This part ends the tail frame of a flooded underwater vehicle and carries its swinging thruster. Datum: hull axis at mid-thickness, y to port, z up, angles from the top.

- Stringer ends, in front: M8 at radius 190, ±90° and ±135°.
- Skin: inner radius 204.7, closing 2 mm per 10 mm aft; M6 at ±73° and ±158°.
- Two actuators at (-26, -70) and (60, 0): 56 mm barrels pass through, 102 mm flanges bear in front, four M5 at radius 46, on the diagonals.
- Thruster arms, behind: M6 at y = ±130 and ±156, z = ±8; 6 mm dowels at (±143, 0).
- Cable grommet, 64 mm, at (-10, 108).
- Oil compensator, in front: M6 at (-72, 16) and (-72, 56).
- Anodes: M8 at (±95, 105). Front shelf: M5 at (±27, 191).

An actuator pushes 890 N, or 1.9 kN in a knock. Water must drain through. The skin has 25 mm drains along its bottom, the nearest 117 mm ahead of the datum and 133 mm behind it. Six a year.

Actuators push on the same thruster that the arms hold, so their forces should close within one stiff piece. That makes this a full disc instead of a ring, milled from 20 mm plate in 6061 and hard anodised for seawater. The hard coat insulates, and closes a hole by about 0.05 mm, so the anodes' seats on the aft face, the seats under the screw heads, the threads and the dowel holes are masked.

The skin's M6 threads run 22 mm into the rim and lean with the taper; twenty millimetres leaves about 2 mm of metal in front of their inner ends. The rim leans with the skin, from 206.5 mm radius in front to 202.7 behind.

The actuator holes are 56.2 mm, a close fit on the barrels. The arm screws go in from the front, sunk 7 mm, with 13 mm of metal under their heads. Reamed dowel holes place the arms, but one dowel each does not keep an arm from turning: the screws' 0.3 mm of play, 15 mm from the dowel, lets the pivot, 60 mm from it, move 1.2 mm up or down. So a straight 12 mm bar goes through both arms' pivot bushes before the arm screws are tightened. Cable and anode holes follow the neighbours. A 50 mm hole low on the port side, at (70, -105), lets the water through down to z = -130; ahead of the disc the last 75 mm below that leave by the skin's drain. Behind it they do not all leave: the skin rises toward its drain there, from 202.8 mm inner radius at the disc to about 176.5 at the drain's front edge, so with the hull level a pool about 26 mm deep stays against the disc. That misses the need, and the skin must get one more 25 mm drain along its bottom, 25 mm behind the datum.

The part in OpenSCAD (millimetres):

```openscad
// Bulkhead. It is built about the brief's datum with x to port, y up and z forward: the brief's y and z are the part's x and y.

$fn = 96;
RIM_FN = 360;

HULL_R = 266.5;
SKIN = 5;
TAPER_START = 1990;  // the tail is two tangent arcs
TAPER_KNEE = 2600;
TAPER_R1 = 4000;
TAPER_R2 = 1550;
FRAME_GAP = 0.1;  // between a frame's rim and the open shell that is screwed onto it
FRAME_PITCH = 235;
BULKHEAD_S = 1952 + 3 * FRAME_PITCH;  // three frames and the bulkhead
COVER_ROW = 73;  // clock angle of the covers' screws
BELLY_ROW = 158;  // of the lower shells' screws

// [thread, size] pairs
PITCH = [[5, 0.8], [6, 1]];
TAP_DRILL = [[5, 4.2], [6, 5]];
CLEAR = [[5, 5.5], [6, 6.6], [8, 9]];
COUNTERBORE = [[6, 11]];
SINK = [[6, 7]];  // depth of a counterbore
DOWEL_FIT = 0.02;  // a dowel's hole is reamed this much under where it is pressed, and over where it slides

KNEE_SLOPE = asin((TAPER_KNEE - TAPER_START) / TAPER_R1);
ARC_1 = [TAPER_START, HULL_R - TAPER_R1];  // centres of the tail's arcs: station, radius
ARC_2 = ARC_1 + (TAPER_R1 - TAPER_R2) * [sin(KNEE_SLOPE), cos(KNEE_SLOPE)];

TRANSDUCER_FOOT = 176;
FRAME_T = 20;
SKIN_TAP = 22;  // depth of the fairings' threads
STRINGER_DEPTH = 33;
STRINGER_CLOCKS = [90, -90, 135, -135];
STRINGER_END = BULKHEAD_S - FRAME_T / 2;
SHELF_SCREWS = [for (k = [1, -1]) [k * 27, TRANSDUCER_FOOT + 15]];

HANGER_PITCH = 40;
HANGERS = [for (k = [1, -1]) [0, k * HANGER_PITCH / 2]];
ELEVATOR_AT = [-26, -70];  // y and z of each actuator, and of the ball that it pushes
RUDDER_AT = [60, 0];
ARM_BASE = [118, 168];
ARM_DOWEL_Y = (ARM_BASE[0] + ARM_BASE[1]) / 2;
ARM_DOWEL_D = 6;
ARM_SCREWS = [for (i = [1, -1], j = [1, -1]) [ARM_DOWEL_Y + i * 13, j * 8]];
NOSE_BARREL_R = 28;
CAN_BOLTS = [for (k = [0:3]) 46 * [cos(45 + k * 90), sin(45 + k * 90)]];
BULKHEAD_CABLE_WAY = [[-10, 108], 64];
BULKHEAD_FLOOD_WAY = [[70, -105], 50];
COMPENSATOR_AT = [-72, 36];
ANODES = [for (k = [1, -1]) [k * 95, 105]];

face = FRAME_T / 2;

// y and z of a point at that clock angle.
function clock(radius, angle) = [-radius * sin(angle), radius * cos(angle)];

// Radius at station s, aft of the knee, of the surface that lies depth under the hull's outside.
function hull_radius(s, depth = 0) =
    ARC_2[1] + sqrt(pow(TAPER_R2 - depth, 2) - pow(s - ARC_2[0], 2));

function seat_radius(s) = hull_radius(s, SKIN + FRAME_GAP);

function notch_radius(s) = round(seat_radius(s)) - STRINGER_DEPTH;

function stringer_bolts(s) =
    [for (a = STRINGER_CLOCKS) clock(notch_radius(s) + floor(STRINGER_DEPTH / 2), a)];

// Puts its children on the front face.
module top(points) {
    for (p = points) translate([p[0], p[1], face]) children();
}

// A place on the hull with z along the outward normal.
module on_skin(s, angle, depth = 0) {
    lean = hull_radius(s - 0.5) - hull_radius(s + 0.5);
    rotate([0, 0, angle])
        translate([0, hull_radius(s), 0])
            rotate([-90 - atan(lean), 0, 0])
                translate([0, 0, -depth])
                    children();
}

module drill(d, depth) {
    translate([0, 0, -depth]) cylinder(h = depth + 1, d = d);
}

// A blind thread, with the tap drill's three pitches below it.
module tap(d, depth) {
    drill(d, depth);
    drill(lookup(d, TAP_DRILL), depth + 3 * lookup(d, PITCH));
}

module counterbore(d, sink, depth) {
    drill(lookup(d, COUNTERBORE), sink);
    drill(lookup(d, CLEAR), depth);
}

// A frame's blank: its rim leans as the fairing does.
module rim_disc(s) {
    cylinder(h = FRAME_T, r1 = seat_radius(s + FRAME_T / 2), r2 = seat_radius(s - FRAME_T / 2),
             center = true, $fn = RIM_FN);
}

module bulkhead() {
    difference() {
        rim_disc(BULKHEAD_S);

        for (at = [ELEVATOR_AT, RUDDER_AT]) {
            top([at]) drill(2 * NOSE_BARREL_R + 0.2, FRAME_T + 1);
            top([for (b = CAN_BOLTS) at + b]) drill(lookup(5, CLEAR), FRAME_T + 1);
        }
        for (way = [BULKHEAD_CABLE_WAY, BULKHEAD_FLOOD_WAY])
            top([way[0]]) drill(way[1], FRAME_T + 1);

        top([for (k = [1, -1], p = ARM_SCREWS) [k * p[0], p[1]]])
            counterbore(6, lookup(6, SINK), FRAME_T + 1);
        top([for (h = HANGERS) COMPENSATOR_AT + h]) drill(lookup(6, CLEAR), FRAME_T + 1);
        top([for (k = [1, -1]) [k * ARM_DOWEL_Y, 0]]) drill(ARM_DOWEL_D + DOWEL_FIT, FRAME_T + 1);
        top(ANODES) drill(8, FRAME_T + 1);
        top(stringer_bolts(STRINGER_END)) drill(lookup(8, CLEAR), FRAME_T + 1);

        // The fairings' screws
        for (angle = [COVER_ROW, BELLY_ROW], side = [1, -1])
            on_skin(BULKHEAD_S, side * angle, SKIN + FRAME_GAP) tap(6, SKIN_TAP);

        top(SHELF_SCREWS) tap(5, 14);
    }
}

bulkhead();
```
